- Closes one end of a toy's open-bottomed base and keeps its two side walls upright and parallel.
- Positions from the panel's middle: x across, z up. The table is at z -12.5.
- Side walls: 2.5 thick, 25 high, centred at x = ±51.5. Each pushes two tabs through this panel, 3.6 high and 2.5 long, at z = ±4.4.
- Between the tabs, at z 0, each wall has a pilot slit for a 2.3 mm tapping screw with a 5 mm head.
- Deck: lies above, underside at z 12.5, 112 wide. Nothing should stick out past its sides.
- Load: 13 N downward at most, plus knocks in play.
- Indoors, dry; seen from outside.
- Quantity: 20,000 a year, two in each toy.

This is a flat panel with two joints, so I cut it by laser from 2.5 mm plywood. That thickness also brings the walls' 2.5 mm tabs flush with the outer face.

The outline is 112 x 25, level with the deck's sides, with 2.5 mm corner radii. It reaches past the side walls so that each slot is closed all round, with 3.15 mm of wood outside it.

The slots are 3.8 x 2.7, 0.2 larger than the tabs, so a child can push the joint together by hand. The screw holes are 2.5 mm: the 2.3 thread passes freely, and the head draws this panel against the wall's end.

The slots begin 2.5 mm from the screw's centre, exactly where the 5 mm head ends. The head therefore bears on wood and not over a slot. The panel is symmetric, so it fits either end and either way up.

The part in CadQuery (millimetres):

```python
"""Base end, drawn flat about its middle: y here is the brief's z, and the thickness runs along z."""

import cadquery as cq

PLY = 2.5
PLAY = 0.2
CLEAR = 2.5
BASE_W = 112
BASE_WALL_H = 25
BASE_END_R = 2.5
SIDE_X = 51.5
BASE_TAB, BASE_TAB_OFF = 3.6, 4.4


end = cq.Workplane("XY").box(BASE_W, BASE_WALL_H, PLY).edges("|Z").fillet(BASE_END_R)

# The two tabs beside each screw.
end = (
    end.faces(">Z")
    .workplane(origin=(0, 0, 0))
    .rarray(2 * SIDE_X, 2 * BASE_TAB_OFF, 2, 2)
    .rect(PLY + PLAY, BASE_TAB + PLAY)
    .cutThruAll()
)

end = (
    end.faces(">Z")
    .workplane(origin=(0, 0, 0))
    .pushPoints([(-SIDE_X, 0), (SIDE_X, 0)])
    .hole(CLEAR)
)

result = end
```
